An outdoor oil-filled transformer of 9.7 t stands on two skids, each made of two parallel beams. Please design the beam, 160 a year.

Measure along the beam from the tank's middle, and upward from the plinth. The tank floor lies on the beams at a height of 120 mm and covers 455 mm either way. The anchors, M24, stand 685 mm either way, midway between the two beams of a skid. Each sits in a foot plate 8 mm thick, which fills the 164 mm gap between the beams and runs 145 mm past the anchor. A second plate closes the gap at the top. Cross ties 8 mm thick meet the inner beams on their other side, 310 mm either way. One beam carries an earthing boss, 16 mm across, on top and 35 mm from its end.

Assume that the plinth bears only at the anchors.

Each beam takes a quarter of the weight, 9,700 × 9.81 / 4 = 23.8 kN, spread over the 910 mm of floor. With supports 1,370 mm apart the middle sees 11.9 kN × (685 - 227.5) mm = 5.4 kN·m.

I use a stock channel, UPN 120 in S355. It is 120 mm high, with a 7 mm web and flanges 55 mm wide and 9 mm thick. Its section modulus is about 60,700 mm³, so it bends at 90 MPa, about a quarter of the yield. A channel with 53 mm flanges, 7 mm thick throughout, would be strong enough at 107 MPa, but it is not a stock section and would have to be made up from plate.

The flanges point away from the gap. That leaves two flat webs for the end plates and clear space round the anchor's nut. It also spreads the floor's footing to 164 + 2 × 55 = 274 mm per skid, and the cross ties can reach the web between the flanges.

The length is 1,370 + 2 × 145 = 1,660 mm, so the beam ends with its foot plates. It is sawn square from stock channel, its ends are deburred, and it is painted after welding.

The flanges of a UPN 120 taper from about 11 mm at the web to 7 mm at the edge, and meet the web in a radius of 9 mm. The program draws them flat, at their mean thickness. The cross ties have to clear the real ones, so I ask their designer to make the ends 96 mm high over the last 49 mm, and to cut the corners there by 10 mm.

The part in CadQuery (millimetres):

```python
"""Skid channel. x runs along the beam from the tank's middle, and y runs up, with the plinth at y = -60."""

import cadquery as cq

EDGE_BREAK = 0.5
SKID_L = 1660
SKID_H, SKID_FLANGE, SKID_WALL, SKID_FLANGE_T = 120, 55, 7, 9  # UPN 120, its tapered flanges drawn flat at their mean thickness


def channel(length, height, flange, wall, flange_t):
    """A channel along x with its back on z = 0."""
    return (
        cq.Workplane("YZ")
        .moveTo(-height / 2, 0)
        .lineTo(height / 2, 0)
        .lineTo(height / 2, flange)
        .lineTo(height / 2 - flange_t, flange)
        .lineTo(height / 2 - flange_t, wall)
        .lineTo(-height / 2 + flange_t, wall)
        .lineTo(-height / 2 + flange_t, flange)
        .lineTo(-height / 2, flange)
        .close()
        .extrude(length / 2, both=True)
    )


blank = channel(SKID_L, SKID_H, SKID_FLANGE, SKID_WALL, SKID_FLANGE_T)

result = blank.faces("<X or >X").edges().chamfer(EDGE_BREAK)
```
